- An adjustable end stop for a small air slide: it carries a rubber pad and sets where the slide halts. One piece must serve both ends.
- Datum: the face behind the pad; distances run rearward, in mm.
- Pad: 5.2 across and 5 long. Its stem is 3.2 across and goes 3 deep, ending in a foot 3.8 across and 1 long that must snap in.
- It turns in a steel clamp nut, M6 x 0.5, 6.5 thick, which locks it.
- Setting range: 16 at the outer end, 3.5 at the inner end, keeping at least 6 of thread in the nut.
- At the outer end it is reached from the rear through a 7.5 hole, and must end within 23 of the datum.
- Peak blow: 300 N along the axis.
- Two per slide, 4,000 a year.

The 16 mm range plus 6 mm of thread in the nut makes the screw 22 mm long, inside the 23 mm limit. It is threaded from end to end and has no head, because it must wind fully into the nut and pass a 7.5 mm hole. One turn moves the stop by 0.5 mm.

It is turned from 303 stainless, which cuts cleanly at this size, and passivated.

The pad end has a 3.2 mm hole 3 mm deep, widened to 3.8 mm over its last millimetre, so the pad's foot snaps in and a worn pad can be pulled out. The other end has a 3 mm hexagon socket, broached 3 mm deep, with 1 mm of drilled room below it for the chips. Both ends are chamfered to start the thread.

The model, in build123d:

```python
"""Cushion screw, the same for both ends of the slide. z runs rearward from the face behind the pad."""

from build123d import *

LEAD_IN = 0.3
CUSHION = 6
CUSHION_L = 22
SOCKET, SOCKET_DEPTH, CHIP_ROOM = 3, 3, 1
PAD_STEM, PAD_SUNK, PAD_FOOT_D, PAD_FOOT = 3.2, 3, 3.8, 1
SUB, LOW = Mode.SUBTRACT, (Align.CENTER, Align.CENTER, Align.MIN)


def turned(*outline):
    """A round piece from its half section, as (diameter, z)."""
    with BuildPart() as piece:
        with BuildSketch(Plane.XZ):
            Polygon(*[(d / 2, z) for d, z in outline], align=None)
        revolve(axis=Axis.Z)
    return piece.part


def heel(d, z):
    return [(d - 2 * LEAD_IN, z), (d, z + LEAD_IN)]


def nose(d, z):
    return [(d, z - LEAD_IN), (d - 2 * LEAD_IN, z)]


with BuildPart() as screw:
    add(turned((0, 0), *heel(CUSHION, 0), *nose(CUSHION, CUSHION_L), (0, CUSHION_L)))
    Hole(PAD_STEM / 2, PAD_SUNK)
    with Locations((0, 0, PAD_SUNK - PAD_FOOT)):
        Cylinder(PAD_FOOT_D / 2, PAD_FOOT, align=LOW, mode=SUB)
    with Locations((0, 0, CUSHION_L)):
        Hole(SOCKET / 2, SOCKET_DEPTH + CHIP_ROOM)
    with BuildSketch(Plane.XY.offset(CUSHION_L)):
        RegularPolygon(SOCKET / 2, 6, major_radius=False)
    extrude(amount=-SOCKET_DEPTH, mode=SUB)

result = screw.part
```
